The floor frame of a carton taping stand is closed at both ends by the same cross member. Please design it; we build 100 stands a year, so 200 pieces.

Measured from its middle, two long side members, 35 mm square, butt against its inner side, centred at ±282.5 mm. Feet of the same section stand under it at the same places. On its top, in the middle, stands an upright, also 35 mm square. The stand may be up to 650 mm wide.

At one end that upright carries a rail that cartons are pushed against: allow 65 N along the stand, 700 mm above the cross member's centre. That twists it. At the other end it only props two decks and one end of a taping head. The stand is carried about and gets knocked in a packing hall.

Twist is the main load: 65 N x 0.7 m = 46 Nm in the middle, shared by both halves. A closed section resists that well, so I take 35 x 35 x 2 mm square tube. Each half carries 23 Nm, which gives 23,000 / (2 x 33² x 2) = 5 MPa of shear.

Mild steel S235 welds readily to the side members, feet and upright, and the matching 35 mm width lets their faces line up. At 600 mm long it covers the side members exactly, since 282.5 + 17.5 = 300 mm, and stays under the width limit.

The tube is sawn square and needs no drilling, so one piece serves both ends of the stand. Its ends stay open for push-in plugs. Bought tube cut to length costs little and needs no tool.

The part in OpenSCAD (millimetres):

```openscad
// End tube, along z from one sawn end at z = 0. Its middle, from which the brief measures, lies at z = 300.

$fn = 96;

TUBE = 35;
TUBE_WALL = 2;
STAND_WIDTH = 600;

module rectangle_rounded(size, r) {
    offset(r) square(size - 2 * r, center = true);
}

linear_extrude(STAND_WIDTH)
    difference() {
        rectangle_rounded(TUBE, TUBE_WALL + 1);
        rectangle_rounded(TUBE - 2 * TUBE_WALL, 1);
    }
```
